A 40 kg vacuum pump is lifted by one eye on top. The eye belongs to the iron pump body, but a plastic hood lies between them. This part bridges the hood and also holds it down. Datum: the flat top of the iron pad, 20 mm wide.
- An M8 stud stands 19 mm up from the pad. The eye nut on it has a base 20 mm across and needs 8 mm of thread.
- Hood: its outside is 3.3 mm up, with a 19 mm hole round the stud. The hole may sit up to 2 mm off centre.
- A rubber washer, 14 mm inside, 29 mm outside and 2 mm thick, lies on the hood and should be squeezed lightly.
- Neither the tightening of the eye nor the hoist's 400 N may load the hood.
- Dusty rooms, warm iron; the part stays visible.
- 3,000 a year.

If the eye were tightened on the hood, the plastic would creep and the eye would come loose. The collar therefore stands on the iron with a spigot through the hood's hole, and the eye nut clamps steel against iron.

The spigot is 14 mm across. It centres the rubber washer and leaves 2.5 mm all round in the 19 mm hole, enough for a hood that sits off centre. The collar is 11 mm high in all, so the stud still reaches 8 mm into the eye nut.

Its flange, 29 mm across, covers the washer. The underside lies 5 mm above the iron, 1.7 mm above the hood, so the 2 mm washer is squeezed by up to 0.3 mm. That holds the hood down softly, and further tightening cannot increase it. Above, the flange narrows to the eye's 20 mm base.

The part is round throughout, so it is turned from free-cutting steel bar with an 8.5 mm bore for the stud, then zinc plated against rust.

The part in FreeCAD (millimetres):

```python
"""Eye collar."""

import FreeCAD as App
import Part
from FreeCAD import Vector

COLLAR_D = 29
COLLAR_BORE = 8.5
COLLAR_SPIGOT = 14
COLLAR_UNDER = 5
COLLAR_RIM = 7.5
COLLAR_H = 11
EYE_BORE = 20


def turned(*profile):
    """A solid of revolution through corners (diameter, z)."""
    points = [Vector(d / 2, 0, z) for d, z in profile]
    face = Part.Face(Part.makePolygon(points + points[:1]))
    return face.revolve(Vector(0, 0, 0), Vector(0, 0, 1), 360)


result = turned((COLLAR_BORE, 0), (COLLAR_SPIGOT, 0), (COLLAR_SPIGOT, COLLAR_UNDER), (COLLAR_D, COLLAR_UNDER), (COLLAR_D, COLLAR_RIM), (EYE_BORE, COLLAR_H), (COLLAR_BORE, COLLAR_H))
Part.show(result)
```
